Background: the main girders of a heavy transfer cart are long welded boxes, closed at the top by the deck. Inside, something must keep the two side webs apart and upright.

Requirements, measured inside the box:
- Webs 184 mm apart, face to face.
- Bottom flange to deck, 384 mm.
- A foot of the load, 74 kN on 200 × 200 mm, may stand on the deck right above.
- It goes in while one web is still missing, so it can be welded to the first web only. That web already has a weld bead along the deck.
- Air must pass along the girder.
- 360 a year.

A flat plate that fills the box does this job: 184 × 384 mm, laser cut from 8 mm S235. It needs no bends and no holes.

All four corners are snipped by 20 mm. The snips let the plate sit tight over the bead between web and deck, and they leave the passage for air.

They also shorten the edge under the deck to 144 mm. If that edge took the whole foot alone, the stress would be 74 kN ÷ (144 × 8) = 64 MPa, well under the 235 MPa yield. The webs share the load in practice, so 8 mm is ample.

The outline is the same turned over or end for end, so it can't be fitted wrongly.

CAD program (OpenSCAD, mm):

```openscad
// Diaphragm, drawn at its height in the cart: y runs up from the floor, and the top of the bottom flange is at y = 232.

$fn = 96;

DECK_Z = 630;
DECK_T = 14;  // a foot of 74 kN on 200 x 200, between the beams, stresses it to 300 MPa
UNDER = DECK_Z - DECK_T;
GIRDER_W = 200;
GIRDER_H = 400;
WEB_T = 8;
FLANGE_T = 16;
GIRDER_Z = UNDER - GIRDER_H;
WEB_Z = GIRDER_Z + FLANGE_T;
SNIP = 20;

// A rectangle with its low side at y = 0, centred on x, with chamfered corners.
module snipped_rectangle(width, height, snip) {
    hull() {
        translate([-width / 2, snip]) square([width, height - 2 * snip]);
        translate([-width / 2 + snip, 0]) square([width - 2 * snip, height]);
    }
}

module diaphragm() {
    half = GIRDER_W / 2 - WEB_T;
    translate([0, WEB_Z, 0])
        linear_extrude(WEB_T)
            snipped_rectangle(2 * half, UNDER - WEB_Z, SNIP);  // snipped corners clear the beads and vent the girder
}

diaphragm();
```
